A robot's gripper has two jaws that move 25 mm each, and it must pick up blanks from 5 to 120 mm across without a change of fingers. Design the finger; both jaws take the same one.

Datum with the jaws closed: the gripper's middle and its end face. Each jaw has an upright lug, 8 mm thick, from 2 to 29 mm out from the middle and up to 13 mm above the face. It stands 4 to 12 mm to one side of the gripper's centre plane. Two M4 threads cross it, at 9 and 22 mm out and 7 mm up. Each jaw's guide bar also runs under the other jaw's finger, and stands 0.5 mm above the face. Rubber pads, 1 mm thick, 10 high and 24 wide, get bonded on where the finger grips.

The jaws press with up to 185 N. What the finger weighs comes off the payload. 3,000 a year.

Two jaws of 25 mm cover a range of only 50 mm, and the brief asks for 115. So the gripping side has three steps, at 2, 24 and 46 mm from the middle. With their pads they hold 2 to 52, 46 to 96 and 90 to 140 mm, and the ranges overlap. From above, the tips meet a table 26 mm before the lowest step does, and 13 mm before the middle one. A low blank for either has to stand on a block, 28 mm high and at most 45 mm wide.

The finger is 24 mm thick, as wide as the pads, and 61 mm tall. An 8 mm deep rebate fits over the jaw's lug, which puts the finger in the middle of the gripper. Two M4 screws with sunk heads hold it.

At the top step, 185 N has a lever of 50 mm to the screws, or 9 Nm. The rebated root then carries about 6 MPa, so there is metal to spare. Three pockets, 8 mm deep in both faces, take out about a quarter and leave an 8 mm web with ribs.

It is milled from 6061 in two set-ups. Inside corners of 2.8 mm suit a 5 mm cutter. Then it is tumbled and anodised.

The model, in build123d:

```python
"""Finger, lying on its side: x runs out from the gripper's middle, y up from its end face, and z across from the rebated side."""

from typing import NamedTuple
from build123d import *

PITCH = {3: 0.5, 4: 0.7, 5: 0.8, 6: 1, 8: 1.25, 10: 1.5}
HEAD = {3: 5.5, 4: 7, 5: 8.5, 6: 10, 8: 13, 10: 16}  # ISO 4762, class 12.9 in zinc flake, set with thread locker
CLEAR = {3: 3.4, 4: 4.5, 5: 5.5, 6: 6.6, 8: 9, 10: 11}
FINGER, FINGER_SCREW, FINGER_SEAT, FINGER_HOLES = 24, (4, 20), 20, ((9, 7), (22, 7))
FINGER_STEPS = ((46, 62), (24, 49), (2, 36))
FINGER_STEP = 13
FINGER_ROOT, FINGER_GAP, FINGER_KNEE = (2, 29), 1, (59, 37)
JAW = 8
JAW_LUG = 13
FINGER_OUTLINE = (*((x, FINGER_GAP) for x in FINGER_ROOT), (FINGER_ROOT[1], JAW_LUG + 1.5), FINGER_KNEE, (FINGER_KNEE[0], FINGER_STEPS[0][1]),
                  *(p for x, y in FINGER_STEPS for p in ((x, y), (x, y - FINGER_STEP))))[:-1]
FINGER_POCKETS = (((5, 16), (23, 16), (15, 33), (5, 33)), ((26, 16), (36, 23.5), (36, 46), (31, 46), (21, 27)), ((39, 26), (56, 38.5), (56, 46), (39, 46)))
FINGER_POCKET, FINGER_CORNER = 8, 2.8  # the pockets lie in both faces
UP, DOWN = (0, 0, 1), (0, 0, -1)


class Holes(NamedTuple):
    """Like holes: their mouths, their way in, and whether they are drilled, counterbored, reamed or tapped."""

    kind: str
    mouths: list
    way: tuple
    d: float
    depth: float
    fine: float = 0
    overrun: float = 1  # of the drill, past the reamed depth

    pitch = property(lambda h: h.fine or PITCH[h.d])
    core = property(lambda h: round(h.d - h.pitch + 0.001, 1) if h.kind == "tap" else round(h.d - 0.2, 1))
    core_depth = property(lambda h: h.depth + (2.5 * h.pitch if h.kind == "tap" else h.overrun))


def bores(groups):
    """What the drills, reamers and taps take away."""
    tools = []
    for h in groups:
        for mouth in h.mouths:
            tools.append(Solid.make_cylinder(h.d / 2, h.depth, Plane(mouth, z_dir=h.way)))
            if h.kind in ("tap", "ream"):
                tools.append(Solid.make_cylinder(h.core / 2, h.core_depth, Plane(mouth, z_dir=h.way)))
            if h.kind == "blind":  # ends in the drill's point
                tools.append(Solid.make_cone(h.d / 2, 0, 0.3 * h.d, Plane(mouth, z_dir=h.way).offset(h.depth)))
    return tools


def finger_outline():
    with BuildSketch() as outline:
        Polygon(*FINGER_OUTLINE, align=None)
        tips = [outline.vertices().sort_by_distance((*p, 0))[0] for p in FINGER_STEPS]
        fillet([corner for corner in outline.vertices() if corner not in tips], FINGER_CORNER)
    return outline.sketch


def finger_pockets(z=0):
    with BuildSketch(Plane.XY.offset(z)) as pockets:
        for pocket in FINGER_POCKETS:
            Polygon(*pocket, align=None)
        fillet(pockets.vertices(), FINGER_CORNER)
    return pockets.sketch


def finger_rebate():
    """Runs right across the root."""
    with BuildSketch() as rebate, Locations((sum(FINGER_ROOT) / 2, 0)):
        SlotCenterToCenter(FINGER_ROOT[1], 2 * JAW_LUG)
    return rebate.sketch


def finger_holes():
    d = FINGER_SCREW[0]
    return [Holes("flat", [(x, y, FINGER) for x, y in FINGER_HOLES], DOWN, HEAD[d] + 1, FINGER - FINGER_SEAT),
            Holes("drill", [(x, y, FINGER_SEAT) for x, y in FINGER_HOLES], DOWN, CLEAR[d], FINGER_SEAT - JAW + 0.5)]


with BuildPart() as finger:
    extrude(finger_outline(), FINGER)
    for floor in (0, FINGER - FINGER_POCKET):
        extrude(finger_pockets(floor), FINGER_POCKET, dir=UP, mode=Mode.SUBTRACT)
    extrude(finger_rebate(), JAW, mode=Mode.SUBTRACT)
    add(bores(finger_holes()), mode=Mode.SUBTRACT)

result = finger.part
```
